In a walking insect model, this wheel turns the left and right front legs through half-turn-opposed strokes. Its axis runs across the body; from the middle plane, bearing bores of 2.35 mm begin 0.55 mm out on each side, and the hips' centres lie 2.9 mm out, each inside a 2.6 mm ball. A 0.5 mm steel lever from each hip must be led round a cone of 18 degrees, and its end is 2.25 mm from the hip's centre; an aluminium worm of 1.4 mm pitch diameter and 0.94 mm lead drives the wheel at 10:1 from 2.29 mm away with up to 0.63 N mm, and 40 are made a year.

The wheel slides on an aluminium worm, steel levers and its own bearings, so I turn it from acetal, which runs well on all three, and hob the teeth. Ten teeth of module 0.3 give the ratio. They are shifted outward to suit the centre distance, for an outside diameter of 3.78 mm and a width of 1.0 mm.

A 2.3 mm journal runs through, 2.8 mm long. It ends 1.4 mm from the middle plane, 0.2 mm short of the hip balls.

Each end has a blind 0.55 mm hole, slanted at 18 degrees and aimed at the hip's centre. The two lie half a turn apart. The lever enters by about 0.67 mm, and the hole stops 0.05 mm beyond its end. At the hole's floor about 0.18 mm of wall is left, the journal's thinnest place.

CAD program (build123d, mm):

```python
"""Front crank wheel."""

import functools
import math
from build123d import *

LEFT, RIGHT = -1, 1
SIDES = (LEFT, RIGHT)
GLUE_GAP = 0.1
DRILL_PLAY = 0.05
LEAD_IN = 0.08
MODULE, TEETH, TOOTH_SHIFT, PRESSURE_ANGLE, BACKLASH, WHEEL_WIDTH = 0.3, 10, 0.3, 20, 0.02, 1.0
WORM_PITCH_D = 1.4
WORM_LEAD = math.pi * MODULE
LEAD_ANGLE = math.degrees(math.atan(MODULE / WORM_PITCH_D))
WHEEL_D, WORM_CENTRES = MODULE * (TEETH + 2 + 2 * TOOTH_SHIFT), (MODULE * TEETH + WORM_PITCH_D) / 2 + TOOTH_SHIFT * MODULE
CRANK_Z, CRANK_CONE, CRANK_REACH, CRANK_JOURNAL_D, WALK_MOTOR_X = 3.4, 18, 1.5, 2.3, 17.6
CRANK_HOLE_END = 2.3
HIP_PIN_D = 0.5
FRONT_HIP, MIDDLE_HIP = (9.7, 2.9, 22, 74, 14), (14, 4.1, -52, 127, 33)
CRANK_PHASE = -11


def polar(r, degrees):
    return r * math.cos(math.radians(degrees)), r * math.sin(math.radians(degrees))


def rod(start, end, d):
    way = Vector(end) - Vector(start)
    return Solid.make_cylinder(d / 2, way.length, Plane(start, z_dir=way))


WALK_SHAFT = Pos(0, 0, CRANK_Z + WORM_CENTRES)
Z_TO_Y = Rot(-90, 0, 0)


def hip_centre(hip, side):
    return Pos(hip[0], side * hip[1], CRANK_Z)


def hip_pin(hip, side):
    """z lies along the pin."""
    return hip_centre(hip, side) * Rot(0, hip[2], 0)


def crank_angle(hip, side):
    """Where a leg's lever stands, from the rear upward: at 0 the foot is foremost. Neighbours are half a turn apart."""
    return CRANK_PHASE + 180 * ((hip == MIDDLE_HIP) != (side == RIGHT))


def hip_angles(hip, side):
    """Swing about the pin and rock across it."""
    x, z = polar(math.sin(math.radians(CRANK_CONE)), crank_angle(hip, side) + hip[2])
    return side * math.degrees(math.atan2(x, math.cos(math.radians(CRANK_CONE)))), -side * math.degrees(math.asin(z))


def coxa_frame(hip, side):
    """The lever points inward along y."""
    swing, rock = hip_angles(hip, side)
    return hip_pin(hip, side) * Rot(0, 0, swing) * Rot(rock, 0, 0)


@functools.cache
def worm_wheel():
    """About z, with a tooth on +x in its middle plane; the teeth slant by the worm's lead angle."""
    pitch, pressure = MODULE * TEETH / 2, math.radians(PRESSURE_ANGLE)
    base, tip = pitch * math.cos(pressure), WHEEL_D / 2
    root, thick = tip - 2.25 * MODULE, WORM_LEAD / 2 + 2 * TOOTH_SHIFT * MODULE * math.tan(pressure) - BACKLASH
    twist = math.degrees(WHEEL_WIDTH * math.tan(math.radians(LEAD_ANGLE)) / pitch)

    def flank(r, tooth, way):
        roll = math.acos(min(base / r, 1))
        return polar(r, tooth * 360 / TEETH - twist / 2 + way * math.degrees(thick / 2 / pitch + math.tan(pressure) - pressure - math.tan(roll) + roll))

    with BuildSketch(Plane.XY.offset(-WHEEL_WIDTH / 2)) as teeth:
        with BuildLine():
            for k in range(TEETH):
                for way in (-1, 1):
                    Line(flank(root, k, way), flank(base, k, way))
                    ThreePointArc(*(flank(r, k, way) for r in (base, (base + tip) / 2, tip)))
                Line(flank(tip, k, -1), flank(tip, k, 1))
                Line(flank(root, k, 1), flank(root, k + 1, -1))
        make_face()
    return Solid.extrude_linear_with_rotation(teeth.sketch.face(), (0, 0, -WHEEL_WIDTH / 2), (0, 0, WHEEL_WIDTH), twist)


def in_mesh(motor, centre):
    """The place of a wheel on the +x side of a motor's worm, so far from its face, turned so that a tooth lies in the groove."""
    return motor * Pos(WORM_CENTRES, 0, centre) * Z_TO_Y * Rot(0, 0, 180 - centre / WORM_LEAD % 1 * 360 / TEETH)


WALK_MOTOR = WALK_SHAFT * Plane((WALK_MOTOR_X, 0, 0), x_dir=(0, 0, -1), z_dir=(-1, 0, 0)).location


def crank_frame(hip):
    return in_mesh(WALK_MOTOR, WALK_MOTOR_X - hip[0])


def crank_holes(hip):
    """Mouth and floor of each lever's hole, on the wheel."""
    mouth = CRANK_REACH / math.cos(math.radians(CRANK_CONE)) - GLUE_GAP
    return [[(crank_frame(hip).inverse() * coxa_frame(hip, side) * Pos(0, -side * reach, 0)).position for reach in (mouth, CRANK_HOLE_END)] for side in SIDES]


hip = FRONT_HIP

with BuildPart() as wheel:
    Cylinder(CRANK_JOURNAL_D / 2, 2 * (hip[1] - CRANK_REACH))
    chamfer(wheel.edges().filter_by(GeomType.CIRCLE), LEAD_IN)
    add(worm_wheel())
    add([rod(*ends, HIP_PIN_D + DRILL_PLAY) for ends in crank_holes(hip)], mode=Mode.SUBTRACT)

result = wheel.part
```
